- Carries a fixture's lug in the fork of a hoist's load module.
- The lug is 20 mm thick with a 16 mm hole, and it swings during use.
- Fork: 22.2 mm slot, 16 mm holes through both hardened cheeks. Measured from the slot's middle, one cheek ends in a flat at 21.5 mm, the other in a round face at 22.2 mm.
- Load: 4.44 kN. With an off-centre fixture one cheek can take 5.6 kN.
- Plant fitters change fixtures with hand tools.
- It must stay free to turn, and turning must not undo it.
- Indoor use, no lubrication.
- 200 a year, one per module.

Turning must not undo it, so the nut never clamps the fork. The shoulder is 44.5 mm long, 0.8 mm more than the 43.7 mm across the cheeks. The nut seats on its end and the bolt stays loose. A 3.2 mm cross hole beyond the nut takes a split pin.

The shoulder is 15.8 mm, 0.2 mm under the holes. With the load at mid-span it sees 4,444 × 33 / 4 / 387 = 95 MPa. With 5.6 kN on one cheek it sees at most 5,600 × 16.5 / 387 = 239 MPa, taking the full lever to the slot's middle. Hardened 42CrMo4 has ample strength for that and resists wear from the swinging lug.

The 1/2-20 UNF thread is smaller than the shoulder, so it passes the holes without touching. An 11 mm relief lets the thread finish before the shoulder.

The 22.2 mm head has a 5/16 inch hexagon socket, broached over a drilled pilot before hardening. The bolt is tempered to 34–38 HRC, because hydrogen from zinc plating can make harder steel brittle. Zinc plating follows.

The part in build123d (millimetres):

```python
"""Cross bolt. The origin lies under the head, on the flat cheek 21.5 mm from the slot's middle; the shank points to -z."""

from build123d import *

THREAD_LEAD = 1
SHOULDER_D = 15.8
SHOULDER_L = 44.5
BOLT_HEAD_D, BOLT_HEAD_H = 22.2, 9.5
BOLT_THREAD = 12.7
BOLT_L = 63.5
BOLT_RELIEF_D, BOLT_RELIEF_W = 11, 1.5
BOLT_HEX, BOLT_HEX_L, BOLT_HEX_PILOT, BOLT_HEX_PILOT_L = 7.94, 5, 8.1, 6.5  # 5/16 inch key
SPLIT_PIN_AT, SPLIT_PIN_HOLE = 57.5, 3.2
BOLT_OUTSIDE = [
    (BOLT_THREAD, -BOLT_L, THREAD_LEAD), (BOLT_THREAD, -SHOULDER_L), (SHOULDER_D, -SHOULDER_L, 0.3), (SHOULDER_D, 0),
    (BOLT_HEAD_D, 0, 0.3), (BOLT_HEAD_D, BOLT_HEAD_H, 0.8),
]
BOLT_RELIEF = (BOLT_RELIEF_D, -SHOULDER_L - BOLT_RELIEF_W, BOLT_RELIEF_W)


def half_section(outline):
    """The face between the z axis and a turned outline."""
    with BuildSketch(Plane.XZ) as section:
        Polygon((0, outline[0][1]), *[(d / 2, z) for d, z, *_ in outline], (0, outline[-1][1]), align=None)
        for d, z, size in (corner for corner in outline if len(corner) == 3):
            corner = section.vertices().sort_by_distance((d / 2, z, 0))[0]
            if size > 0:
                chamfer(corner, size)
            else:
                fillet(corner, -size)
    return section.sketch


def groove_section(root_d, z, width):
    """The section of a groove that is open outward."""
    with BuildSketch(Plane.XZ) as section:
        with Locations((root_d / 2, z)):
            Rectangle(10, width, align=Align.MIN)
    return section.sketch


with BuildPart() as bolt:
    revolve(half_section(BOLT_OUTSIDE), Axis.Z)
    revolve(groove_section(*BOLT_RELIEF), Axis.Z, mode=Mode.SUBTRACT)
    with BuildSketch(Plane.XY.offset(BOLT_HEAD_H)):
        Circle(BOLT_HEX_PILOT / 2)
    extrude(amount=-BOLT_HEX_PILOT_L, mode=Mode.SUBTRACT)
    with BuildSketch(Plane.XY.offset(BOLT_HEAD_H)):
        RegularPolygon(BOLT_HEX / 2, 6, major_radius=False)
    extrude(amount=-BOLT_HEX_L, mode=Mode.SUBTRACT)
    with BuildSketch(Plane.YZ):
        with Locations((0, -SPLIT_PIN_AT)):
            Circle(SPLIT_PIN_HOLE / 2)
    extrude(amount=BOLT_THREAD, both=True, mode=Mode.SUBTRACT)

result = bolt.part
```
